- Job: carries the left drive wheel and gearmotor of an indoor serving robot, and lets the wheel follow the floor.
- Datum: pivot axis at the arm's mid-plane; x forward, y outboard, z up.
- Pivot: 10 mm pin in two flanged bushes (12 mm outside, flange 18 x 1 mm). A fixed support 48 mm wide stands between the flanges.
- Gearmotor: axis at x -85, z -31.5; mounting face at y 25.5, motor inboard. Flange 60 mm square, pilot 32 x 3 mm, four M5 on a 49.5 mm square. The wheel hub starts at y 31.5.
- Spring: 27 mm outside, standing on a level seat at x -133, z 19. A fixed upright 10 mm rod runs down its middle and through the arm.
- Motion: 5.4 degrees each way.
- Load: up to 115 N upward at the tyre, y 53.5; 3 N m peak wheel torque.
- Below z -16 and outboard of y 24.5, a base plate leaves room from x -155 to -14.
- 300 a year.

The wheel hangs outboard, so its 115 N twist the arm with 6.2 N m. A channel of 3 mm steel, 57 mm wide, puts a bush in each wall. The walls are 54 mm apart, so each bush takes about 115 N from that twist. One laser-cut blank, folded twice, gives both walls and the spring's seat. The 12 mm bush seats are reamed in line after folding, and tumbling takes off the sharp edges.

The outer wall reaches down to the axle and leaves 4 mm round the gearmotor's flange, with a 32.3 mm hole for the pilot. The inner wall would foul the motor, so behind the pivot it shrinks to a lip 14 mm high. That leaves 6.5 mm over the motor and still stiffens the top.

The rod stays upright while the arm swings, and the top shifts a little over 2 mm along x. A 16 x 12 mm slot leaves the 10 mm rod 3 mm at each end.

CAD program (CadQuery, mm):

```python
"""Swing arm left."""

import cadquery as cq

PLATE = 3
CLEAR = {3: 3.4, 4: 4.5, 5: 5.5, 6: 6.6, 8: 9}  # clearance holes
WHEEL_D = 125
AXLE_Z = WHEEL_D / 2
GEARHEAD = 60
GEAR_BOLTS = 49.5
GEAR_PILOT = 32
SWING_W = 57
SWING_TOP = 113
SWING_TAIL = -64
PIVOT_X = 85
PIVOT_Z = 94
LUG_R = 12
BUSH_D = 12
SPRING_X = -48
ROD_SLOT = (16, 12)


def channel(width, depth, length=400):
    """Plate bent to a U along x; its back lies on z = 0 and its legs point down."""
    inside = (
        cq.Workplane("XY", origin=(0, 0, -PLATE))
        .rect(length, width - 2 * PLATE)
        .extrude(PLATE - depth)
        .edges("|X and >Z")
        .fillet(PLATE)
    )
    return (
        cq.Workplane("XY")
        .rect(length, width)
        .extrude(-depth)
        .edges("|X and >Z")
        .fillet(2 * PLATE)
        .cut(inside)
    )


def make_swing_arm_left():
    """About its pivot."""
    top, tail = SWING_TOP - PIVOT_Z, SWING_TAIL - PIVOT_X
    axle_x, axle_z = -PIVOT_X, AXLE_Z - PIVOT_Z
    lip = top - 14
    edge = GEARHEAD / 2 + 4

    outer_wall = (
        cq.Sketch()
        .polygon([
            (LUG_R, top),
            (tail, top),
            (tail, lip),
            (axle_x - edge, lip),
            (axle_x - edge, axle_z - edge),
            (axle_x + edge, axle_z - edge),
            (axle_x + edge + 24, -LUG_R),
            (LUG_R, -LUG_R),
            (LUG_R, top),
        ])
        .vertices("not (>Y or <X)")
        .fillet(8)
    )
    arm = channel(SWING_W, 90).translate((0, 0, top)).intersect(
        cq.Workplane("XZ").placeSketch(outer_wall).extrude(SWING_W, both=True)
    )

    # the inner wall clears the motor
    motor = (
        cq.Workplane("XZ")
        .polyline([
            (tail, lip),
            (tail, -90),
            (-1.5 * LUG_R, -90),
            (-1.5 * LUG_R, -LUG_R),
            (-2.5 * LUG_R - lip, lip),
        ])
        .close()
        .extrude(SWING_W)
    )

    holes = (
        cq.Workplane("XZ")
        .circle(BUSH_D / 2)  # H7, reamed in line
        .center(axle_x, axle_z)
        .circle(GEAR_PILOT / 2 + 0.15)
        .rarray(GEAR_BOLTS, GEAR_BOLTS, 2, 2)
        .circle(CLEAR[5] / 2)
        .extrude(SWING_W, both=True)
    )

    rod_slot = (
        cq.Workplane("XY", origin=(SPRING_X - PIVOT_X, 0, 0))
        .slot2D(*ROD_SLOT)
        .extrude(top)
    )
    return arm.cut(motor).cut(holes).cut(rod_slot)


result = make_swing_arm_left()
```
